In a robot's wrist, a short shaft takes the drive from a mitre gear at one end to a spur gear at the other. Positions run along the shaft from the point where the mitre gears' axes cross.

1. Mitre gear: bore 19.99 mm, from 21.5 to 39.5 mm, with a 0.5 mm shim (20 × 28 mm) behind it that must be backed up.
2. Two 6004 ball bearings (20 × 42 × 12 mm), at 42 to 54 and 84 to 96 mm, with a loose sleeve between their inner rings. The inner rings' shoulders are 27 mm across.
3. Spur gear: bore 19.99 mm, from 96 to 115 mm. It goes on last and must come off for service. It is 116 mm across its teeth, and its face has no threads; the case leaves 2 mm round its rim and 2 mm behind it.
4. Both gears have keyways for 6 × 6 × 18 mm keys.
5. Torque 29 N m at peak, both ways, up to 3,510 rpm, in grease.
6. Free room: from 12 mm to a cover at 122 mm.

Yearly need: 400.

Everything on this shaft is 20 mm in bore, so one diameter and one collar will do. It is turned from heat-treated 42CrMo4, and the seats are ground to 20.01 mm, a light press in both gears.

The collar, 26 mm across, runs from 40 to 42 mm. One side backs the mitre gear's shim and the other stops the first bearing, and it stays below the ring's 27 mm shoulder. In a plain corner the grinding wheel leaves a small radius, and the flat shim, which fits closely round the shaft, would ride on it. So a groove 1.2 mm wide and 0.3 mm deep, from 38.8 to 40 mm, relieves the seat at the collar. It runs 0.2 mm into the end of the key's pocket: if it started at 39 mm, where the pocket ends, a feather edge would stand between the two. On the other side the bearing ring's own rounded edge clears a radius of up to 0.6 mm. From there bearings, sleeve and spur gear stack up to 115 mm, where a circlip in a 19 mm groove closes the row. With that clip off, the spur gear still can't be drawn: a puller's claws find no room round its rim or behind it. Before the gear is made, it needs two M6 threads in its face, on a 60 mm circle, so that a puller can be screwed to it and push on the shaft's end.

The keys decide more than the shaft does. At 29 N m a key carries 2,900 N on 12 mm of straight flank, 2.5 mm high in the hub: 97 MPa. Torsion in the plain 20 mm section is only 18 MPa, and 20 MPa in the 19.4 mm that the groove at the collar leaves. The pockets are 3.5 mm deep, centred at 30 and 105.3 mm. The shaft runs from 18 to 119 mm, which leaves 3 mm to the cover.

CAD program (build123d, mm):

```python
"""Cross shaft."""

import math
from typing import NamedTuple
from build123d import *

X, Y, Z = Vector(1, 0, 0), Vector(0, 1, 0), Vector(0, 0, 1)
CUT = Mode.SUBTRACT
PITCH = {3: 0.5, 4: 0.7, 5: 0.8, 6: 1, 8: 1.25, 10: 1.5, 12: 1.75, 16: 2, 20: 2.5, 24: 3}


def at(origin=(0, 0, 0), z=Z, x=None):
    """A place whose z axis points the given way."""
    x = x or (Y if abs(z.X) > 0.9 else X)
    return Location(Plane(origin, x_dir=x - z * x.dot(z), z_dir=z))


def way(place, direction):
    return (place * Pos(direction)).position - place.position


class Round(NamedTuple):
    """A turned shape along z from start. A step is (diameter, z of its end), or (from, to, z) for a cone."""
    start: float
    outside: list
    inside: list = []
    edge: float = 0.5

    @property
    def end(self):
        return self.outside[-1][-1]

    def side(self, sign):
        """The outer (1) or inner (-1) line as (r, z), with a chamfer on each square edge."""
        steps, z, line = self.outside if sign > 0 else self.inside or [(0, self.end)], self.start, []
        for step in steps:
            line += [p for p in ((step[0] / 2, z), (step[-2] / 2, step[-1])) if p not in line[-1:]]
            z = step[-1]
        line = [(line[0][0] - sign * 9, self.start), *line, (line[-1][0] - sign * 9, self.end)]
        broken = []
        for before, (r, z), after in zip(line, line[1:], line[2:]):
            if r and before[1] == z and after[0] == r and (rise := sign * (r - before[0])) > 0:
                broken += [(r - sign * self.edge, z)] * (rise > 2 * self.edge) + [(r, z + self.edge)]
            elif r and after[1] == z and before[0] == r and (rise := sign * (r - after[0])) > 0:
                broken += [(r, z - self.edge)] + [(r - sign * self.edge, z)] * (rise > 2 * self.edge)
            else:
                broken.append((r, z))
        return list(dict.fromkeys(broken))


class Key(NamedTuple):
    """A parallel key, DIN 6885 A, and the depth of its pocket in the shaft."""
    w: float
    h: float
    length: float
    sunk: float

    def reach(self, bore):
        """From the axis to the floor of the hub's keyway."""
        return round(bore / 2 + self.h - self.sunk + 0.3, 1)


class Groove(NamedTuple):
    """A groove round a shaft, for a circlip, an O-ring or a grinding wheel: its floor's diameter, where it starts, and its width."""
    d: float
    z: float
    width: float


class Circlip(NamedTuple):
    """A circlip for a shaft, DIN 471, and its groove."""
    shaft: float
    t: float
    outer: float
    floor: float
    width: float

    def groove(self, z):
        return Groove(self.floor, z, self.width)


class Mitre(NamedTuple):
    """A mitre gear; z runs from the cone's apex to the back of the hub, and its bore starts at front."""
    module: float
    teeth: int
    face: float
    bore: float
    hub: float
    front: float
    back: float
    key: Key
    nose: float = 10  # the teeth are faced off here

    @property
    def shoulder(self):
        return self.back + SHIM


KEY_6 = Key(6, 6, 18, 3.5)
CLIP_20 = Circlip(20, 1.2, 24.2, 19, 1.3)
SHIM = 0.5  # behind each mitre gear; picked to set the mesh
SMALL_MITRE = Mitre(2.5, 22, 11, 20, 34, 21.5, 39.5, KEY_6)
JACK_THREAD = (30, 2)
CROSS_SHAFT = Round(18, [(20.01, SMALL_MITRE.shoulder), (26, 42), (20.01, 119)])
CROSS_SHAFT_KEYS, CROSS_GROOVE = [(KEY_6, 20, 30), (KEY_6, 20, 105.3)], CLIP_20.groove(115)
CROSS_RELIEF = Groove(19.4, SMALL_MITRE.shoulder - 1.2, 1.2)  # the grinding wheel runs out here, so that the shim lies flat on the collar


def outline(points, radius=0):
    with BuildSketch() as sketch:
        Polygon(*points, align=None)
        if radius:
            fillet(sketch.vertices(), radius)
    face = sketch.face()
    return face if face.normal_at().Z > 0 else -face


def disc(d, x=0, y=0):
    with BuildSketch() as sketch:
        with Locations((x, y)):
            Circle(d / 2)
    return sketch.face()


def pad(sketch, z0, z1, mode=Mode.ADD, place=Location(), taper=0):
    """Extrudes a sketch in (x, y) from z0 to z1."""
    extrude(place * Pos(0, 0, z0) * sketch, abs(z1 - z0), way(place, Z * math.copysign(1, z1 - z0)), taper=taper, mode=mode)


def pad_x(sketch, x0, x1, mode=Mode.ADD, place=Location()):
    """Extrudes a sketch in (y, z) from x0 to x1."""
    pad(sketch, x0, x1, mode, place * at(z=X))


def spin(profile, mode=Mode.ADD, place=Location()):
    """Revolves a Round, or points (r, z), about z."""
    points = profile.side(1) + profile.side(-1)[::-1] if isinstance(profile, Round) else profile
    revolve(place * at(z=-Y) * outline(points), Axis(place.position, way(place, Z)), mode=mode)


def bore(mouth, steps, place=Location(), lead=0.5):
    """A stepped bore along z from its mouth, each step (diameter, floor), with a lead-in chamfer."""
    sign = math.copysign(1, steps[0][1] - mouth)
    points = [(0, mouth), (steps[0][0] / 2 + lead, mouth)]
    z = mouth + sign * lead
    for d, floor in steps:
        points += [(d / 2, z), (d / 2, floor)]
        z = floor
    spin(list(dict.fromkeys([*points, (0, z)])), CUT, place)


def pitch_of(d):
    return PITCH.get(d, JACK_THREAD[1])


def pilot_of(holes):
    """The drill of a hole, and how deep its full diameter goes."""
    if holes.kind == "tapped":
        return round(holes.d - pitch_of(holes.d) + 0.01, 1), holes.depth + 2 * pitch_of(holes.d)
    if holes.kind == "threaded":
        return round(holes.d - pitch_of(holes.d) + 0.01, 1), holes.depth
    return holes.d - (0.2 if holes.d < 13 else 0.5) * (holes.kind == "reamed"), holes.depth


def drill(*patterns):
    cutters = []
    for holes in patterns:
        (seat_d, seat), (pilot, deep) = holes.seat, pilot_of(holes)
        points = [(0, -seat_d / 8), (seat_d / 2, -seat_d / 8), (seat_d / 2, seat)] if seat else [(0, 0)]
        points += [(holes.d / 2, seat), (holes.d / 2, holes.depth)]
        points += [(0, deep)] if holes.kind in ("through", "threaded") else [(pilot / 2, holes.depth), (pilot / 2, deep), (0, deep + 0.3 * pilot)]
        cutter = Solid.revolve(Face(Wire.make_polygon([(r, 0, z) for r, z in dict.fromkeys(points)])), 360, Axis.Z)
        cutters += [at(mouth, holes.into) * cutter for mouth in holes.mouths]
    if cutters:
        add(cutters, mode=CUT, clean=False)


def slot(length, width, x=0, y=0, turn=0):
    with BuildSketch() as sketch:
        with Locations((x, y)):
            SlotOverall(length, width, rotation=turn)
    return sketch.face()


def key_pocket(key, d, z):
    pad_x(slot(key.length, key.w, 0, z, 90), round(d) / 2 - key.sunk, d, CUT)


def make_shaft(profile, *keys, holes=(), grooves=()):
    """keys: (key, diameter, z)."""
    with BuildPart() as piece:
        spin(profile)
        for key in keys:
            key_pocket(*key)
        for d, z, width in grooves:
            pad(disc(d + 10) - disc(d), z, z + width, CUT)
        drill(*holes)
    return piece.part


result = make_shaft(CROSS_SHAFT, *CROSS_SHAFT_KEYS, grooves=[CROSS_RELIEF, CROSS_GROOVE])
```
